Two cross shafts that raise a grill's fire tray turn in a pair of these, one at each end, fixed to the firebox's back wall. From the wall's mounting face the 20 mm shafts lie 42 mm forward, one 60 mm above the other. Arms welded to the shafts lie just inside; from their outer faces the shafts run on 9 mm outward. M6 wall bolts are level with the shafts, 19 mm outboard of the arms' outer faces. A lever mount swings in front of the lower shaft, comes as near as 21 mm forward of its axis, and must stay clear. Each shaft end pushes or pulls with about 65 N, the two in opposite directions. The shafts get much hotter than the wall and must not jam. At two per grill, 40,000 are made a year.

An angle is enough: a foot on the wall and a cheek with two bearing holes. I stamp it from 2 mm mild steel in a progressive die, tumble it and give it heat-resistant paint.

The cheek stands 1.2 mm outside the arms. Between the two brackets the shafts, about 611 mm long over the arms, can then grow 2.4 mm, which allows them to run some 330 K hotter than the wall. The arms keep the shafts from sliding out.

The holes are 20.4 mm, a loose fit that paint and soot won't close. Around them 6.8 mm of metal remains, and the cheek ends 17 mm in front of the shafts, 4 mm clear of the lever mount. On 2 × 20 mm of bearing, 65 N is under 2 MPa.

The foot is 32 mm wide. Bolts and bearings mirror about mid-height, so one piece serves both ends.

The model, in CadQuery:

```python
"""Lift bracket."""

import cadquery as cq

SIDES = (-1, 1)
SHEET = 1.0
PLATE = 2.0
BAR = 3.0
M6_HOLE = 6.6
HALF_D = 260
SHAFT_Y = 215
SHAFT_Z = 822
SHAFT_GAP = 60
SHAFT_D = 20
ARM_ROOT = 17
HANGER_X = 300
ARM_X = HANGER_X + PLATE + 0.3
EAR_X = ARM_X + BAR + 1.2  # room for the shafts to grow when hot

LIFT_BOLTS = [(EAR_X + 18, SHAFT_Z + dz) for dz in (0, SHAFT_GAP)]

reach = HALF_D - SHEET - PLATE - SHAFT_Y

bracket = (
    cq.Workplane("XY")
    .polyline([
        (32, 0),
        (0, 0),
        (0, -reach - ARM_ROOT),
        (PLATE, -reach - ARM_ROOT),
        (PLATE, -PLATE),
        (32, -PLATE),
    ])
    .close()
    .extrude(SHAFT_GAP / 2 + ARM_ROOT, both=True)
)
bracket = bracket.edges("|Z").edges("<X").edges(">Y").fillet(2 * PLATE)
bracket = (
    bracket.edges("|Z")
    .edges(cq.selectors.NearestToPointSelector((PLATE, -PLATE, 0)))
    .fillet(PLATE)
)

shaft_holes = (
    cq.Workplane("YZ")
    .pushPoints([(-reach, s * SHAFT_GAP / 2) for s in SIDES])
    .circle((SHAFT_D + 0.4) / 2)
    .extrude(PLATE)
)
bolt_holes = (
    cq.Workplane("XZ")
    .pushPoints([(x - EAR_X, z - SHAFT_Z - SHAFT_GAP / 2) for x, z in LIFT_BOLTS])
    .circle(M6_HOLE / 2)
    .extrude(PLATE)
)

result = bracket.cut(shaft_holes).cut(bolt_holes)
```
